A rubber boot seals the moving cutter of a robotic mower to its body, and its upper flange has to be held tight against hose jets for years. The datum is the cutter's axis at the roof of a round pit, 78 mm in radius, in the body's underside. The boot's flange ends at 62.4 mm radius and is 1.3 thick; a narrow bead on it at 60.9 mm radius seals on the roof when the flange's underside is held 2.8 mm below it. The boot's folds reach 57 mm radius. Eight bosses, 7.6 mm in diameter, hang 10 mm down from the roof at 70 mm radius, the first at 22.5°, each with a blind 2.75 mm hole for a thread-forming screw. At its highest, the cutter's guard comes to 23 mm below the roof. It is wet and full of grass down there. One per mower, 60,000 a year.

The screws sit 9 mm outside the bead and 54 mm apart, so a flat ring would tip and bow between them. I make the ring a channel, 13 mm deep, open upward, with the bosses standing inside it. The depth makes it stiff and still leaves 10 mm to the guard.

The inner wall, about 3 mm wide and centred on the bead's radius, presses the flange. The outer wall runs up to the roof and bears there, so the ring can't tip, and its 3 mm floor meets the ends of the bosses. Both are solid stops: the bead's squeeze is fixed by the sizes and not by how hard the screws are driven. Eight ribs between the screws tie the two walls together.

The inner wall keeps 2.3 mm from the boot's folds. Glass-filled PP creeps less than plain PP and doesn't swell in wet grass, and the channel draws straight out of a two-part mould.

The part in CadQuery (millimetres):

```python
"""Clamp ring. A deep channel: its inner wall presses the bellows' bead, its outer wall bears on the tub, and the tub's bosses stand between them.
The cutter's axis is z, upward from the ground; the pit's roof lies at z = 123."""

import cadquery as cq

WALL, RIB, FINE = 3, 2, 0.6
ST35_CLEAR = 3.9  # a thread-forming screw's clearance hole
PIT_R, PIT_Z, RING_BOLT_R, RING_BOLTS, RING_Z = 78, 123, 70, 8, 110  # well over the cutter, and the underside of its clamp ring
BELLOWS_WALL = 1.3
BELLOWS_TOP = 121.5
BEAD_R = (39.3, 60.9)

(inner, outer), floor, top = (BEAD_R[1], PIT_R - 2.6), RING_Z + WALL, BELLOWS_TOP - BELLOWS_WALL

ring = (
    cq.Workplane("XZ")
    .polyline([
        (inner - 1.6, RING_Z), (outer + 1.2, RING_Z), (outer + 1, PIT_Z), (outer - 1, PIT_Z),
        (outer - 1.2, floor), (inner + 1.6, floor), (inner + 1.45, top), (inner - 1.45, top),
    ])
    .close()
    .revolve(360, (0, 0, 0), (0, 1, 0))
)

ribs = (
    cq.Workplane("XY", origin=(0, 0, floor - 1))
    .polarArray((inner + outer) / 2, 0, 360, RING_BOLTS)
    .rect(outer - inner, RIB)
    .extrude(top - floor, taper=FINE)
)

bores = (
    cq.Workplane("XY", origin=(0, 0, RING_Z))
    .polarArray(RING_BOLT_R, 180 / RING_BOLTS, 360, RING_BOLTS)
    .circle((ST35_CLEAR + 0.3) / 2)
    .extrude(WALL)
)

result = ring.union(ribs).cut(bores)
```
